Needed: the running surface of a caster wheel that measures 50 mm across, 300,000 times a year. It sits for good on a polypropylene core 18 mm wide, with a 29 mm hub, a 36 mm flange at each face, a 40 mm rib in the middle and four cross ribs in the grooves between. The fork's legs are 24.4 mm apart. A brake shoe, 12 mm wide, waits 26 mm from the axle and then presses in about 0.7 mm with 250 N; no other spring keeps up that force. The wheel carries 600 N standing, swivels on the spot, and must not mark shop floors that are mopped wet.

The tread is floor contact and brake spring in one, so I want a tough elastomer that dents and recovers. Thermoplastic polyurethane does that, resists wear and water, and leaves no marks. It is injection moulded straight over the core. It fills the grooves round the ribs and shrinks on, which holds it without any bond.

Outside it is 50 mm across and 18 mm wide, flush with the core's faces. That leaves 3.2 mm to each leg and 1.0 mm to the released shoe. There are 5 mm of material over the middle rib, enough for a 0.7 mm dent.

The surface is crowned by 1.5 mm, with 5 mm shoulders. The wheel therefore stands on a narrow patch and scrubs less when it swivels. The mould parts on the crown. Wear comes straight off the brake's grip, since nothing else follows it up.

CAD program (FreeCAD, mm):

```python
"""Tread."""

import math

import FreeCAD as App
import Part
from FreeCAD import Vector

WHEEL_D, TREAD_SHOULDER, CORE_D = 50, 5, 36
WHEEL_W, TREAD_CROWN = 18, 1.5
HUB_D, RIB_D, CORE_RIB, CORE_TAPER, CORE_KEYS = 29, 40, 2.5, 0.3, 4


def make_wheel_core():
    """A hub with two flanges; the tread fills the grooves between them and is keyed by the ribs."""
    hub, rim, face = HUB_D / 2, CORE_D / 2, WHEEL_W / 2
    tip, root = CORE_RIB / 2, CORE_RIB / 2 + CORE_TAPER
    # flanges, grooves and middle rib
    half = [(0, face), (rim, face), (rim, face - 2 * tip), (hub, face - tip - root), (hub, root), (RIB_D / 2, tip)]
    points = [Vector(x, 0, z) for x, z in half + [(x, -z) for x, z in reversed(half)]]
    profile = Part.Face(Part.makePolygon(points + points[:1]))
    core = profile.revolve(Vector(0, 0, 0), Vector(0, 0, 1), 360)
    corners = [e for e in core.Edges if isinstance(e.Curve, Part.Circle) and abs(e.Curve.Radius - hub) < 1e-6]
    core = core.makeFillet(1, corners)
    # cross ribs carry the brake's torque
    points = [
        Vector(x, y, tip - face)
        for x, y in [(hub - 1, -root), (rim - 1, -tip), (rim - 1, tip), (hub - 1, root)]
    ]
    rib = Part.Face(Part.makePolygon(points + points[:1])).extrude(Vector(0, 0, 2 * (face - tip)))
    ribs = [rib.rotated(Vector(0, 0, 0), Vector(0, 0, 1), i * 360 / CORE_KEYS) for i in range(CORE_KEYS)]
    return core.multiFuse(ribs)


def tyre():
    """The wheel's whole outside: a crowned tread with round shoulders."""
    face = WHEEL_W / 2
    crown_r = (face**2 + TREAD_CROWN**2) / (2 * TREAD_CROWN)
    crown_x = WHEEL_D / 2 - crown_r
    # centre of the shoulder, tangent to the crown and to the side
    z = face - TREAD_SHOULDER
    x = crown_x + math.sqrt((crown_r - TREAD_SHOULDER) ** 2 - z**2)
    angle = math.atan2(z, x - crown_x)
    middle = (angle + math.pi / 2) / 2
    shoulder = [
        (x + TREAD_SHOULDER * math.cos(angle), z + TREAD_SHOULDER * math.sin(angle)),
        (x + TREAD_SHOULDER * math.cos(middle), z + TREAD_SHOULDER * math.sin(middle)),
        (x, face),
    ]
    top = [Vector(px, 0, pz) for px, pz in shoulder]
    bottom = [Vector(px, 0, -pz) for px, pz in reversed(shoulder)]
    axis_top, axis_bottom = Vector(0, 0, face), Vector(0, 0, -face)
    outline = [
        Part.Arc(bottom[2], Vector(WHEEL_D / 2, 0, 0), top[0]),
        Part.Arc(*top),
        Part.LineSegment(top[2], axis_top),
        Part.LineSegment(axis_top, axis_bottom),
        Part.LineSegment(axis_bottom, bottom[0]),
        Part.Arc(*bottom),
    ]
    profile = Part.Face(Part.Wire([curve.toShape() for curve in outline]))
    return profile.revolve(Vector(0, 0, 0), Vector(0, 0, 1), 360)


result = tyre().cut(make_wheel_core())
Part.show(result)
```
